Behind the swinging column of an X-ray table, drives and cables have to be covered from fingers and dust on the lowest 440 mm. The column's flat back plate is the datum: it is 192 mm wide, starts 120 mm above the cover's lower edge, runs on past its top, and has M5 threads 60 mm either side of centre at heights of 160 and 410 mm. The neighbouring covers end 55 mm forward of the plate's rear face and are 396 mm wide at the bottom, a fixed guard passes only 7 mm behind that face and the column's moving cable carrier only 5 mm behind it, and a brake-release knob with a 10 mm bush must sit on one side, 27 mm forward and 380 mm up; we build 250 a year.

Five millimetres behind the plate decides this part. A moulded shell with its ribs would fill most of that gap, so I fold the cover from 1.5 mm DC01 sheet and hold it with four M5 x 10 countersunk screws. Button heads are 2.75 mm high, which would leave about 2.7 mm to the guard but only 0.75 mm to the cable carrier, and its plastic links have more side play than that. In 90° countersinks 11.3 mm wide the heads lie flush, and the sheet clears the carrier by 3.5 mm. The heads are deeper than the sheet and still 8.3 mm across where they enter the plate, so I ask the plate's designer to countersink its four threads to 9 mm at 90°. That leaves 0.35 mm of depth under the heads, so they clamp the sheet and don't bottom in the plate.

It is a shallow U, 396 mm wide, whose sides run forward and stop 1 mm short of the next covers. The column's back plate already closes the middle at the top. Only the corners beside it need a lid, so two separate flanges start 4 mm outside the plate's edges and fold forward.

The side has a 10.2 mm hole for the release knob. Staff reach around this cover, so the cut edges are broken by 0.3 mm before powder coating.

CAD program (CadQuery, mm):

```python
"""Back cover. x points forward, z up.

It is drawn at its place in the machine: the back plate's rear face lies at x = -855, the cover's lower edge at z = 480.
The finished solid is then moved to its middle, where these two lie at x = -26 and z = -223.
"""

import cadquery as cq

SIDES = (-1, 1)
EDGE_BREAK = 0.3

SKIN = 1.5
BACK_X = (-855, -840)
CHEEK_Y = (84, 92)
HOUSING_X = -800
SKIRT_Y = 198
SKIRT_Z = 480
BACK_TOP = 920
BACK_COVER_SCREWS = [(s * 60, z) for s in SIDES for z in (640, 890)]  # flush: the cable carrier passes close behind
RELEASE_AT = (-828, SKIRT_Y, 860)

back, front = BACK_X[0] - SKIN, HOUSING_X - 1
height = BACK_TOP - SKIRT_Z

# back and sides, folded from one sheet
inside = (
    cq.Workplane("XY", origin=(back + SKIN, 0, SKIRT_Z))
    .box(front - back, 2 * (SKIRT_Y - SKIN), height, centered=(False, True, False))
    .edges("|Z and <X")
    .fillet(SKIN)
)
cover = (
    cq.Workplane("XY", origin=(back, 0, SKIRT_Z))
    .box(front - back, 2 * SKIRT_Y, height, centered=(False, True, False))
    .edges("|Z and <X")
    .fillet(2 * SKIN)
    .cut(inside)
)

# top flanges, one on each side
a, b = CHEEK_Y[1] + 8, SKIRT_Y - 5
bend = BACK_TOP + 3
flange = (
    cq.Workplane("XZ", origin=(0, b, 0))
    .moveTo(back, BACK_TOP)
    .lineTo(back, bend)
    .tangentArcPoint((2 * SKIN, 2 * SKIN))
    .lineTo(front, bend + 2 * SKIN)
    .lineTo(front, bend + SKIN)
    .lineTo(back + 2 * SKIN, bend + SKIN)
    .tangentArcPoint((-SKIN, -SKIN))
    .lineTo(back + SKIN, BACK_TOP)
    .close()
    .extrude(b - a)
)
cover = cover.union(flange).union(flange.mirror("XZ"))

# break the cut edges on both faces of the sheet
cover = (
    cover.faces("%PLANE")
    .filter(lambda f: f.Area() < 1000)  # the narrow cut faces
    .edges()
    .filter(lambda e: e.Length() > 1.01 * SKIN)  # not those across the sheet
    .chamfer(EDGE_BREAK)
)

# countersinks keep their size
rear = cq.Workplane(cq.Plane(origin=(back, 0, 0), xDir=(0, -1, 0), normal=(-1, 0, 0)))
cover = cover.copyWorkplane(rear).pushPoints(BACK_COVER_SCREWS).cskHole(5.5, 2 * (1.12 * 5 + 0.05), 90)

# release hole
cover = (
    cover.copyWorkplane(cq.Workplane("ZX", origin=RELEASE_AT))
    .hole(10.2, 2 * SKIN)
    .edges("%CIRCLE")
    .filter(lambda e: abs(e.radius() - 5.1) < 0.01)
    .chamfer(EDGE_BREAK)
)

result = cover.translate((829, 0, -703))
```
